- A driven rear wheel's rim for a toy sports car, seen from outside and meant to look deep and sporty.
- Datum: the wheel's outer face; depths run inwards.
- Axle: steel, 4 mm, its last 12 mm knurled; it ends at a depth of 17 mm. The rim is pressed on by hand press and must not slip.
- Tyre: soft, 34 mm wide, with a bore of 61.6 mm. Inside it has a groove 0.4 mm deep at a depth of 16 mm, and five slots 2.4 mm wide from there to its inner edge.
- Chassis: an axle bush's flange at a depth of 41.3 mm.
- Load: 28 N on the tyre's middle when a hand presses on the car, and 0.15 N m when the motor stalls.
- Same part on both sides, 120,000 a year.

The tyre's middle lies at a depth of 17 mm. Putting the spokes' back at 16 mm carries the 28 N almost straight into the hub and gives the deep dish as well.

Rim, spokes and hub are one ABS injection moulding. The barrel is 62 mm across and 2 mm thick at the bead, thinning to about 1.4 mm at its inner end. It falls away by 1° to both sides of a 0.4 mm bead, which holds the tyre's groove and is also where the mould parts. Five low ribs enter the tyre's slots, so stall torque doesn't depend on friction.

The 8 mm hub runs inwards to 41 mm, 0.3 mm short of the bush, and so keeps the axle in place. Its bore is 4.8 mm wide at first, to lead the axle in, and then 3.95 mm over the 12 mm that grip the knurl. Five forked spokes, a brake disc and nut holes are all drawn in line with the axle.

The part in build123d (millimetres):

```python
"""Rear rim. z = 0 is the wheel's outer face and z points outwards, so depths are negative.

REAR_Y, AXLE_HALF and the hub's inner end at 56 are measured from the car's middle.
"""

from math import atan2, cos, degrees, radians, sin, tan
from build123d import *

DRAFT = 1
SLIM = 0.6
REAR_W = 34
REAR_RIM_R = 31
REAR_Y = 97
SPOKES = 5


def toward(p, length, angle):
    return p[0] + length * cos(radians(angle)), p[1] + length * sin(radians(angle))


def bearing(a, b):
    return degrees(atan2(b[1] - a[1], b[0] - a[0]))


def ring_of(count, radius, first=0):
    return [toward((0, 0), radius, first + 360 * k / count) for k in range(count)]


def cut(*tools):
    add(list(tools), mode=Mode.SUBTRACT)


def outline(points, r=0.0, grow=0.0):
    """A face through the corners, moved outwards by grow, its corners rounded by r."""
    area = sum(a[0] * b[1] - a[1] * b[0] for a, b in zip(points, [*points[1:], points[0]]))
    points = list(points if area > 0 else reversed(points))
    corners = []
    for a, b, c in zip([points[-1], *points], points, [*points[1:], points[0]]):
        bend = (bearing(b, c) - bearing(a, b) + 180) % 360 - 180
        corners.append(toward(b, grow / cos(radians(bend / 2)), bearing(a, b) + bend / 2 - 90))
    face = Face(Wire.make_polygon(corners))
    return face.fillet_2d(r, face.vertices()) if r else face


def prism(face, z0, z1, draft=DRAFT):
    """The face, or the outline through these corners, drawn from z0 to z1 and narrowing on the way."""
    face = face if isinstance(face, Face) else outline(face)
    face = face if face.normal_at().Z > 0 else -face
    high = Vector(0, 0, abs(z1 - z0))
    solid = Solid.extrude_taper(face, high, draft) if draft else Solid.extrude(face, high)
    return Pos(0, 0, z0) * (solid if z1 > z0 else solid.mirror(Plane.XY))


def block(x0, x1, y0, y1, z0, z1, draft=SLIM):
    return prism([(x0, y0), (x1, y0), (x1, y1), (x0, y1)], z0, z1, draft)


def post(at, z0, z1, d, draft=SLIM):
    """A round post or hole from z0 to z1, where it measures d."""
    plane, high = Plane((*at, z0), x_dir=(1, 0, 0), z_dir=(0, 0, z1 - z0)), abs(z1 - z0)
    return Solid.make_cone(d / 2 + high * tan(radians(draft)), d / 2, high, plane) if draft else Solid.make_cylinder(d / 2, high, plane)


def bore(at, z0, z1, d):
    return post(at, z0, z1, d, 0)


def spun(profile, angle=360):
    """The (radius, z) profile turned about z."""
    return Solid.revolve(Face(Wire.make_polygon([(r, 0, z) for r, z in profile])), angle, Axis.Z)


AXLE_D, AXLE_HALF, AXLE_GRIP = 4, 80, 12  # the rims sit straight on its knurled ends
REAR_BACK = -16
SPOKE_T = 3.6


def tyre_seat(radius, width, back, draft=DRAFT):
    """(radius, z) along the barrel, which falls away to each side of its bead."""
    slope, bead = tan(radians(draft)), [(0, 1), (0.4, 0.5), (0.4, -0.5), (0, -1)]
    return [(radius + (back + 1) * slope, 0), *[(radius + r, back + z) for r, z in bead], (radius - (width + back - 1) * slope, -width)]


def tyre_keys():
    """Ribs on the rear barrel that drive the tyre."""
    key = block(REAR_RIM_R - 0.8, REAR_RIM_R + 0.33, -1.2, 1.2, REAR_BACK, -REAR_W)
    return [Rot(0, 0, 360 * k / SPOKES) * key for k in range(SPOKES)]


def rim_features(radius, width, back, disc):
    """Barrel with a bead for the tyre, five forked spokes on a brake disc, a ring of rivets and the hub's five nut holes."""
    lean = lambda z: abs(z - back) * tan(radians(DRAFT))
    outer = tyre_seat(radius, width, back)
    inner = [(radius - 2 + lean(-width), -width), (radius - 2, back - 0.1), (radius - 4.4, back), (radius - 4.3, back + 2.4), (radius - 2, back + 2.4), (radius - 2 + lean(0), 0)]
    add(spun(outer + inner))
    end = radius - 3.9
    spoke = prism([(3, -3.8), (0.65 * end, -3.1), (end, -5.4), (end, 5.4), (0.65 * end, 3.1), (3, 3.8)], back, back + SPOKE_T, 6)
    fork = prism([(0.45 * end, -0.6), (end + 1, -2.6), (end + 1, 2.6), (0.45 * end, 0.6)], back + SPOKE_T, back + 2.4, 6)
    add([Rot(0, 0, 360 * k / SPOKES) * (spoke - fork) for k in range(SPOKES)])
    add([post((0, 0), back, back + 1.4, 2 * disc, 3), post((0, 0), back, back + 4, 16, 6)])
    add([post(at, back + 2, back + 3, 1.2, 8) for at in ring_of(5 * SPOKES, radius - 3.2, 180 / SPOKES) if abs(bearing((0, 0), at) % 72 - 36) < 20])
    cut(*[post(at, back + 4, back + 2, 2.2, 2) for at in ring_of(SPOKES, 5.6, 180 / SPOKES)])
    cut(*[bore(at, back, back + 2, 1.2) for r, first in ((disc - 2.2, 31), (disc - 2.2, 41), (disc - 4.6, 36)) for at in ring_of(SPOKES, r, first)])


end = AXLE_HALF - REAR_Y
with BuildPart() as rim:
    rim_features(REAR_RIM_R, REAR_W, REAR_BACK, 19)
    add([post((0, 0), REAR_BACK, 56 - REAR_Y, 8), *tyre_keys()])
    cut(post((0, 0), REAR_BACK + 4, REAR_BACK + 1.6, 6), post((0, 0), 56 - REAR_Y, end - AXLE_GRIP, AXLE_D + 0.8), bore((0, 0), end - AXLE_GRIP, end, AXLE_D - 0.05))

result = rim.part
```
